At the wrist end of a robot's forearm, a tube must be fixed to a drive housing and still come off for service. Distances are from the housing's face.

- Housing: neck 82 mm across; a 62 mm bore 4 mm deep; twelve M3 threads on a 71 mm circle from 0° for 6 mm of screw; a 3 mm dowel on the same circle at 15°, standing 2.5 mm out.
- Tube: 65 mm outside, bored to 60.6 mm for 21 mm, ending at 42 mm. It is fixed for good, with a 5 mm cross pin at 0°, 10 mm from its end.
- The housing's screws must be reached with the tube in place.
- A guard plate lies along the side at 105°, with M2.5 screws at 12 and 31 mm that go 3.6 mm in.
- A harness needs 46 mm clear inside.
- Peak twist 54 N m; peak bending 65 N m at the housing and 80 N m at the tube's end.
- Splashed and hosed; 150 a year.

The tube gets in the way of the screwdriver, so I cut twelve 7 mm scallops along the collar, down to 2 mm above the housing. An M3 head on the 71 mm circle then passes 0.25 mm outside the tube.

The body is a cone from 77 mm down to the tube's 65 mm. A 91 mm rim, 5 mm high, stands round the screw heads.

A 60.5 mm spigot, 20 mm long, is bonded into the tube. The peak twist puts 54,000 / (π × 60.5 × 20 × 30.25) = 0.5 MPa on the glue, and the pin backs it up. Set 0.1 mm under the tube's surface, a 10 mm pin would end 22.4 mm from the axis, 0.6 mm inside the 46 mm that the harness needs clear. So the pin is 8 mm long: it ends at 24.4 mm, and still goes right through the tube and the spigot, 5.3 mm together. With a 54.5 mm bore the spigot sees about 11 MPa in bending, before the pin hole's local rise, which is little for 6061-T6.

The guard's threads lie at 105°, on the solid rib between two scallops. The collar is turned from hollow bar, milled for the scallops, drilled, reamed for the pin, tapped and painted.

CAD program (CadQuery, mm):

```python
"""Far collar."""

import math
import cadquery as cq

LEAD = 0.5  # lead-in chamfer
PILOT = 0.08  # play of a pilot in a housing's milled bore, taken off the pilot's diameter
PRESS = 0.02  # interference of a radial dowel
THREADS = {2.5: (0.45, 2.9), 3: (0.5, 3.4)}  # pitch, clear

NECK_PILOT = 62
NECK_SCREW, NECK_COUNT, NECK_PCD = 3, 12, 71  # a ring of screws
NECK_GRIP = 2
DOWEL = 3
DOWEL_OUT = 2.5
LINK_TUBE = (65, 2.5)
LINK_SPIGOT = 20
DOWEL_ANGLE = 15
RECESS = 3  # depth of a centring recess
LINK_BORE, LINK_BOND = 0.6, 0.1  # a tube's ends are bored this much over its bore; play for the glue
LINK_PIN = (5, 8)  # clocks each collar and backs up its glue, and ends short of the harness; filled and painted over
RIM, RIM_HIGH = 91, 5
ROOT = 77  # of the cone
LENGTH = 42
SCALLOP = 7
GUARD_ANGLE = 105
GUARD_SCREW, GUARD_SCREW_Z, GUARD_GRIP = (2.5, 5), (12, 31), 1.4


def polar(radius, degrees):
    return radius * math.cos(math.radians(degrees)), radius * math.sin(math.radians(degrees))


def tapped(size, bite):
    """Thread and core hole for a screw that goes in by bite."""
    pitch, _ = THREADS[size]
    thread = math.ceil((bite + 1.6 * pitch) * 10) / 10
    return (size, thread), (round(size - pitch, 2), round(thread + 1.7 * pitch, 1))


def far_cone(z):
    """Diameter of the far collar's cone at z."""
    return ROOT + (LINK_TUBE[0] - ROOT) * (z - RIM_HIGH) / (LENGTH - RIM_HIGH)


def guard_spots():
    """Planes of the guard's screws, square to the cone."""
    slope = math.atan((far_cone(0) - far_cone(1)) / 2)
    normal = (*polar(math.cos(slope), GUARD_ANGLE), math.sin(slope))
    across = (*polar(1, GUARD_ANGLE + 90), 0)
    return [cq.Plane(origin=(*polar(far_cone(z) / 2, GUARD_ANGLE), z), xDir=across, normal=normal) for z in GUARD_SCREW_Z]


tube = LINK_TUBE[0]
spigot = tube - 2 * LINK_TUBE[1] + LINK_BORE - LINK_BOND
top = LENGTH + LINK_SPIGOT
bore = spigot - 6
mouth = bore + 2
pilot = NECK_PILOT - PILOT

# turned body, with its chamfers in the half section
collar = (
    cq.Workplane("XZ")
    .polyline([
        (mouth / 2, -RECESS),
        (pilot / 2 - LEAD, -RECESS), (pilot / 2, -RECESS + LEAD),
        (pilot / 2, 0),
        (RIM / 2 - 0.3, 0), (RIM / 2, 0.3),
        (RIM / 2, RIM_HIGH - 0.8), (RIM / 2 - 0.8, RIM_HIGH),
        (ROOT / 2, RIM_HIGH),
        (tube / 2, LENGTH),
        (spigot / 2, LENGTH),
        (spigot / 2, top - 1), (spigot / 2 - 1, top),
        (bore / 2 + LEAD, top), (bore / 2, top - LEAD),
        (bore / 2, -RECESS + 2 * (mouth - bore)),
    ])
    .close()
    .revolve(360, (0, 0, 0), (0, 1, 0))
)

# neck screws, with scallops for their heads
for diameter, depth in (SCALLOP, LENGTH - NECK_GRIP), (THREADS[NECK_SCREW][1], LENGTH):
    collar = collar.cut(
        cq.Workplane("XY", origin=(0, 0, LENGTH))
        .polarArray(NECK_PCD / 2, 0, 360, NECK_COUNT)
        .circle(diameter / 2)
        .extrude(-depth)
    )

# dowel in the rim's face
collar = collar.cut(
    cq.Workplane("XY")
    .center(*polar(NECK_PCD / 2, DOWEL_ANGLE))
    .circle((DOWEL + 0.02) / 2)
    .extrude(DOWEL_OUT + 1)
)

# pin through the tube and the spigot
collar = collar.cut(
    cq.Workplane("YZ", origin=(spigot / 2, 0, LENGTH + LINK_SPIGOT / 2))
    .circle((LINK_PIN[0] - PRESS) / 2)
    .extrude(-LINK_PIN[1])
)

# guard screws
for spot in guard_spots():
    for diameter, depth in tapped(GUARD_SCREW[0], GUARD_SCREW[1] - GUARD_GRIP):
        collar = collar.cut(cq.Workplane(spot).circle(diameter / 2).extrude(-depth))

result = collar
```
